A belt guard hangs on two brackets beside a pump's base, and each bracket needs something to bolt to. That is this part.

The base's rail there is a channel lying with its open side outward: 75 mm high, flanges 5 mm thick, with nothing between their edges. The part stands against those edges; the rail is mild steel. The bracket is a 25 mm wide, 4 mm thick strip; it bears on the part's outer face down to 41 mm above the floor, and has one M6 x 20 bolt at 51 mm. A fitter removes the guard from outside, and cannot hold a nut inside the rail.

The guard's face is 155 mm beyond the bracket's bearing face. Someone may lean on it with 200 N, downward; assume that one bracket takes it all. A stay higher up takes sideways pushes. The rail must still stand flat on the floor. Two per pump, 1,200 a year.

The post bridges the channel's open side, from flange to flange, and is itself the nut. I saw it from 25 x 6 mm flat bar in S235, which welds to the rail; 25 mm matches the bracket.

It is 73 mm long and runs from 2 to 75 mm above the floor. The 2 mm keep post and weld off the floor, and the lower end still laps 3 mm of the bottom flange's edge.

An M6 thread goes right through at 51 mm. The 6 mm thickness gives one diameter of thread, and the bolt's end runs free into the hollow rail.

The leaning hand tips the bracket, and the post bends between flanges 65 mm apart. Their reaction is 200 x 155 / 65 = 477 N. At the bracket's lower edge, 36 mm above the bottom flange, that gives 477 x 36 / (25 x 6² / 6) = 114 MPa, about half of yield.

The part in CadQuery (millimetres):

```python
"""Guard post."""

import cadquery as cq

BASE_H = 75
STRAP_W = 25
POST_T = 6
GUARD_BOLT_Z = 51

result = (
    cq.Workplane("XY", origin=(0, BASE_H, 0))
    .box(STRAP_W, BASE_H - 2, POST_T, centered=(True, False, False))
    .translate((0, -(BASE_H - 2), 0))
    .cut(cq.Workplane("XY").center(0, GUARD_BOLT_Z).circle(6 / 2).extrude(POST_T))
)
```
